A drone's rotor is driven directly by an outrunner motor. Design the fixed part that carries the motor's stator and bearings. Datum: shaft axis, z = 0 on the arm's seat.

- Seat: four lugs, 2 mm high, with inner faces 14.0 mm from the axis at 45 degrees and every 90 from there. A round key, 5.8 mm across and 0.8 mm high, stands at x = -10 mm.
- Four M3 screws enter 4 mm from below: radius 8 mm at 45 and 225 degrees, 9.5 mm at 135 and 315.
- Stator: 11 mm bore, from z = 8 to 20 mm, bonded on. Its coils hang down to z = 6 mm outside 7.2 mm radius.
- Rotor ring: 27.8 mm outside diameter, lower edge at z = 5.5 mm.
- Two 4 x 9 x 4 mm ball bearings, outer faces at z = 0 and z = 20 mm.
- Three 1.8 mm leads arrive from -x.
- 8 N of thrust upward, 0.12 N m, up to 10,300 rpm; the windings need air.
- 4,000 a year.

Two tight bearing seats and a stator tube on one axis make this a turned part, in 6061 aluminium, which also leads heat from the stator into the base.

The flange is 27.8 mm across to fit between the lugs and 4.5 mm thick. That gives the screws their 4 mm of thread and leaves 1 mm below the rotor ring. A 12.6 mm step carries the stator at z = 8 mm and stays inside the coils.

The tube is 10.96 mm across, which leaves 0.04 mm for glue. Each bearing seat is 8.99 mm, so the outer rings are tight, with about 1 mm of wall around the upper one. Between the seats the bore narrows to 7.8 mm. The lower shoulder takes the rotor's upward thrust, and the upper one takes loads the other way.

A 6 mm notch through the rim lets the leads in and fits over the seat's key, which clocks the motor. Three 4 mm holes let air through to the windings.

The model, in build123d:

```python
"""Motor base."""

import math
from build123d import *

def polar(r, angle):
    return r * math.cos(math.radians(angle)), r * math.sin(math.radians(angle))


MOTOR_HOLES = [polar(pair / 2, a) for pair, a in ((16, 45), (19, 135), (16, 225), (19, 315))]
FLIGHT_STACK = 12
CAN_D = 27.8
BASE_T, BASE_STEP_D, STACK_Z = 4.5, 12.6, 8
STATOR_BORE = 11
BEARING_D = 9
BEARING_W = 4
BASE_BORE = 7.8
BEARING_SEAT = BEARING_D - 0.01
BOND = 0.04
LEAD_IN = 0.3
NOTCH_W, NOTCH_R, BASE_VENT_D, BASE_VENT_R = 6, 10, 4, 10.4
BOTTOM = (Align.CENTER, Align.CENTER, Align.MIN)


def outline(points, plane=Plane.XZ):
    """A closed straight-sided sketch."""
    with BuildSketch(plane) as sketch:
        with BuildLine():
            Polyline(*points, close=True)
        make_face()
    return sketch.sketch


stack = FLIGHT_STACK

top, r, tube, seat, c = STACK_Z + stack, CAN_D / 2, (STATOR_BORE - BOND) / 2, BEARING_SEAT / 2, LEAD_IN
with BuildPart() as base:
    revolve(outline([(seat + c, 0), (r - 0.8, 0), (r, 0.8), (r, BASE_T), (BASE_STEP_D / 2, BASE_T), (BASE_STEP_D / 2, STACK_Z), (tube, STACK_Z),
                     (tube, top - c), (tube - c, top), (seat + c, top), (seat, top - c), (seat, top - BEARING_W), (BASE_BORE / 2, top - BEARING_W),
                     (BASE_BORE / 2, BEARING_W), (seat, BEARING_W), (seat, c)]), Axis.Z)
    with Locations(*MOTOR_HOLES):
        Cylinder(1.5, BASE_T, align=BOTTOM, mode=Mode.SUBTRACT)
    with BuildSketch():
        with Locations((-NOTCH_R - 3, 0)):   # way out for the leads
            SlotCenterToCenter(6, NOTCH_W)
        with PolarLocations(BASE_VENT_R, 3, -90, 270):
            Circle(BASE_VENT_D / 2)
    extrude(amount=BASE_T, mode=Mode.SUBTRACT)

result = base.part
```
